Two cast covers close the belt rooms on the left and right of a robot's forearm. This part seals one cover against wiping water and stray grease.
- Datum: x along the forearm, z up, wrist axis at (795, 0).
- Outline of the joint: arcs and their common tangents round these circles (x, z, radius; a minus is a hollow): (332, -14, 20), (490, -294, -300), (795, 0, 64), (530, 32, 80), (354, 106, 20).
- The forearm's rim lies 1.7 to 11.1 mm inside that line, the cover's 1.8 to 13.7 mm.
- M4 screws at (319, -12), (346, 117), (450, 112), (556, 102), (680, 79), (812, 55), (848, -22), (776, -54.5), (630, -15), (490, 12.5).
- Tightened, the faces stand 0.8 mm apart.
- The same piece must serve both sides; 200 a year.

With 0.8 mm left between the faces, a 1 mm sheet is squeezed by 20%, enough to seal. Rubber keeps its volume, so the squeeze also spreads the band by about 1 mm at each edge; on the outside that shows as a soft lip. I choose nitrile, which stands both grease and water.

It is one closed ring, so there is no joint to leak. Its outer edge lies 1.8 mm inside the given line, just within the forearm's rim and flush with the cover's. The inner edge lies at 12 mm, so the band is 10.2 mm wide. It covers the forearm's whole rim and overhangs it by about 1 mm into the room, about 2 mm once squeezed, where that does no harm.

The ten holes are 4.2 mm, close round the M4 screws, which hold the limp ring in place while the cover goes on. At least 2.1 mm of rubber is left outside a hole and 3.0 mm inside it. A laser cuts it from sheet without a die, and being flat and plain it turns over for the other side.

The model, in CadQuery:

```python
"""Cover gasket, drawn lying flat: its x and y are the brief's x and z, and its thickness runs along z."""

import math
import cadquery as cq

FOREARM = 795
FORE_SIDE = [(332, -14, 20), (490, -294, -300), (FOREARM, 0, 64), (530, 32, 80), (354, 106, 20)]
RIM_WIDE = 11
GASKET = 1
SIDE_SCREWS = [(319, -12), (346, 117), (450, 112), (556, 102), (680, 79), (812, 55), (848, -22), (776, -54.5), (630, -15), (490, 12.5)]


def outline(circles, inset=0):
    """Straights and arcs round the circles, drawn in by inset."""
    rounds = [(complex(u, v), r - inset) for u, v, r in circles]
    normals = []
    for (a, ra), (b, rb) in zip(rounds, rounds[1:] + rounds[:1]):
        sine = (ra - rb) / abs(b - a)
        normals.append((b - a) / abs(b - a) * complex(sine, -math.sqrt(1 - sine * sine)))
    wire, at = cq.Workplane("XY"), lambda p: (p.real, p.imag)
    for k, (c, r) in enumerate(rounds):
        before, after = normals[k - 1], normals[k]
        turn = math.atan2((after / before).imag, (after / before).real) % math.tau - (math.tau if circles[k][2] < 0 else 0)
        middle = before * complex(math.cos(turn / 2), math.sin(turn / 2))
        start = at(c + r * before)
        wire = wire.lineTo(*start) if k else wire.moveTo(*start)
        wire = wire.threePointArc(at(c + r * middle), at(c + r * after))
    return wire.close()


def make_cover_gasket():
    gasket = outline(FORE_SIDE, 1.8).extrude(GASKET)
    gasket = gasket.cut(outline(FORE_SIDE, RIM_WIDE + 1).extrude(GASKET))
    screws = cq.Workplane("XY").pushPoints(SIDE_SCREWS).circle(4.2 / 2).extrude(GASKET)
    return gasket.cut(screws)


result = make_cover_gasket()
```
